- Carries one finger of a powered hand on the front of the palm frame.
- Datum: the finger's pivot; x toward the wrist, y across, z toward the palm.
- Frame face at x 11. M2.5 threads at y ±3.3, z -12.3 and at y 0, z -7. A 3 mm dowel at z -0.5 stands 3 mm out.
- The pivot pin runs in a lined bush, 5.5 mm outside and 6 mm long.
- The finger's fork straddles the bracket with a 6.2 mm slot; its cheeks reach y ±6. At the open stop their heels arrive at about x 8.4, below the pivot.
- Beyond y ±6.1 the finger's shell turns round the pivot at a radius of 10.2 mm.
- The next finger is 19 mm away.
- Load at the pivot: 400 N toward the frame and 100 N toward the back of the hand. In the lateral grip the index fingertip also takes 30 N across, about 53 mm in front of the pivot and 46 mm from it toward the palm.
- Screws go in from the finger's side.
- 800 a year.

A blade in the fork and a foot on the frame make an L, which I mill from 7075 from both sides. The screw and dowel holes are drilled in a jig.

The blade is 6 mm wide, 0.1 mm clear on each side of the fork. Its eye is 8.8 mm across and leaves 1.65 mm round the bush. Behind the eye the blade is about 6.9 mm high, and the two loads together give some 20 MPa there. The lateral grip asks more of it: 30 N across bends this section with 30 x 58 = 1740 N mm, or 42 MPa, and twists it with 30 x 46 = 1380 N mm, or 25 MPa in shear. With the 400 N thrust that makes nearly 70 MPa, against a yield of about 500 for 7075-T6.

The foot is 2.5 mm thick and 11.6 mm wide. Its face at x 8.5 also stops the opening finger's heels. Two screws sit low in the foot, where a key passes under the finger. The third runs through 6 mm of the blade, close below the pivot, and ties it directly to the frame. The dowel hole, 3.02 mm, sets the finger's height.

The model, in CadQuery:

```python
"""Knuckle bracket."""

import math
import cadquery as cq

DRILL_POINT = 140
LEAD = 0.3  # lead-in of bores and shaft ends
CLEAR = {2: 2.2, 2.5: 2.7, 3: 3.2}
KNUCKLE = (-80, -6)
DRIVE_X = -44
FRAME_FRONT = -25
BRACKET_BOLTS, BRACKET_STAY, BRACKET_DOWEL_Z = [(-3.3, -12.3), (3.3, -12.3)], (0, -7), -0.5  # y, z from the pivot: a key reaches them under the finger
BLADE = 6
BUSH = (4, 5.5, 6)
BRACKET_BACK, BRACKET_FOOT, FOOT_HALF, FOOT_Z = DRIVE_X + FRAME_FRONT - KNUCKLE[0], 2.5, 5.8, (-14.8, -3)
STAY_FACE = 5

face, (low, high) = BRACKET_BACK - BRACKET_FOOT, FOOT_Z

# blade with the pivot boss, and the radius that a cutter leaves in its inside corners
side = cq.Workplane("XZ", origin=(0, BLADE / 2, 0))
boss = side.circle(8.8 / 2).extrude(BLADE)
blade = (
    side.polyline([(0, -3.4), (STAY_FACE, -3.4), (STAY_FACE, -9.2), (face, -9.2), (face, low), (BRACKET_BACK, low), (BRACKET_BACK, 3), (0, 4)])
    .close()
    .extrude(BLADE)
    .union(boss)
    .edges("|Y")
    .edges(
        cq.selectors.BoxSelector((2, -1, -4), (STAY_FACE + 1, 1, 4))
        + cq.selectors.BoxSelector((face - 0.5, -1, -9.7), (face + 0.5, 1, -8.7))
    )
    .fillet(1.05)
)

foot = cq.Workplane("XY", origin=(face, -FOOT_HALF, low)).box(BRACKET_FOOT, 2 * FOOT_HALF, high - low, centered=False)
bracket = blade.union(foot)

# pivot bore, with its lead-in
bracket = bracket.copyWorkplane(cq.Workplane("ZX", origin=(0, BLADE / 2, 0))).cskHole(BUSH[1], BUSH[1] + 2 * LEAD, 90)

# screw holes
bracket = (
    bracket.copyWorkplane(cq.Workplane("YZ", origin=(BRACKET_BACK, 0, 0)))
    .pushPoints([*BRACKET_BOLTS, BRACKET_STAY])
    .hole(CLEAR[2.5])
)

# dowel hole: lead-in, reamed size, pilot and point
d, depth = 3.02, 3.4
r, pilot_r, deep = d / 2, round(d - 0.16, 1) / 2, depth + 0.6
point = deep + pilot_r / math.tan(math.radians(DRILL_POINT / 2))
dowel = (
    cq.Workplane("XZ", origin=(BRACKET_BACK, 0, BRACKET_DOWEL_Z))
    .polyline([(0, 0), (0, r + LEAD), (-LEAD, r), (-depth, r), (-depth, pilot_r), (-deep, pilot_r), (-point, 0)])
    .close()
    .revolve(360, (0, 0), (1, 0))
)

result = bracket.cut(dowel)
```
